We need the terminal that joins three fuse strips at each end of a ceramic core.

Datum is the core's end face. The core has six ribs, 3 mm wide and 60° apart, ground to 45.3 mm across for the last 14.5 mm and chamfered 1.5 mm at the end, with a 12 mm bore. The strips are silver, 2.8 × 0.175 mm. They are wound round the ribs as a hexagon, 42 mm across its flats with corners of 3 mm radius, and should run onto the terminal without a step. They are then welded to it.

On the outer end lies a copper strap with a flat base, 34 × 16 mm, also welded. A thin wire and loose sand must pass through the core's bore. The terminal carries 63 A at about 200 °C, inside a 57 mm tube. Yearly need: 40,000.

The strips arrive as a hexagon, so the terminal is a six-sided cup of the same size: 42 mm across flats, with 3 mm corners. Each strip then lies flat on a face for welding.

It is drawn round from 0.5 mm copper, redrawn six-sided, pierced and silvered. The wall has about 70 mm² of section, so 63 A is only 0.9 A/mm². Thicker sheet would gain nothing and would take room from the ribs, which just clear the inside corners. The remaining space takes cement.

At 14 mm long it covers 13.5 mm of the ground seat. The end edge has a 2 mm radius for drawing, which still leaves a flat 38 mm across for the strap's base. A 12 mm hole matches the core's bore for the wire and sand.

The part in CadQuery (millimetres):

```python
"""Collar. A six-sided cup; the strips' ends lie on its flats.

Z = 0 is the cup's outer end, 0.5 mm beyond the core's end face; the core lies towards -Z.
"""

import math

import cadquery as cq

CORE_BORE = 12
RIBS = 6
COLLAR_AF, COLLAR_L, COLLAR_T, COLLAR_CORNER, COLLAR_R = 42, 14, 0.5, 3, 2
RIB_ANGLE = 360 / RIBS


def hexagon(across, corner, top, edge):
    radius = across / 2 / math.cos(math.radians(RIB_ANGLE / 2))
    angles = [math.radians(RIB_ANGLE * (i + 0.5)) for i in range(RIBS)]
    return (
        cq.Workplane("XY", origin=(0, 0, top))
        .polyline([(radius * math.cos(a), radius * math.sin(a)) for a in angles])
        .close()
        .extrude(-COLLAR_L)
        .edges("|Z")
        .fillet(corner)
        .faces(">Z")
        .edges()
        .fillet(edge)
    )


hollow = hexagon(
    COLLAR_AF - 2 * COLLAR_T, COLLAR_CORNER - COLLAR_T, -COLLAR_T, COLLAR_R - COLLAR_T
)
collar = (
    hexagon(COLLAR_AF, COLLAR_CORNER, 0, COLLAR_R)
    .cut(hollow)
    .faces(">Z")
    .workplane(origin=(0, 0, 0))
    .hole(CORE_BORE)
)

result = collar
```
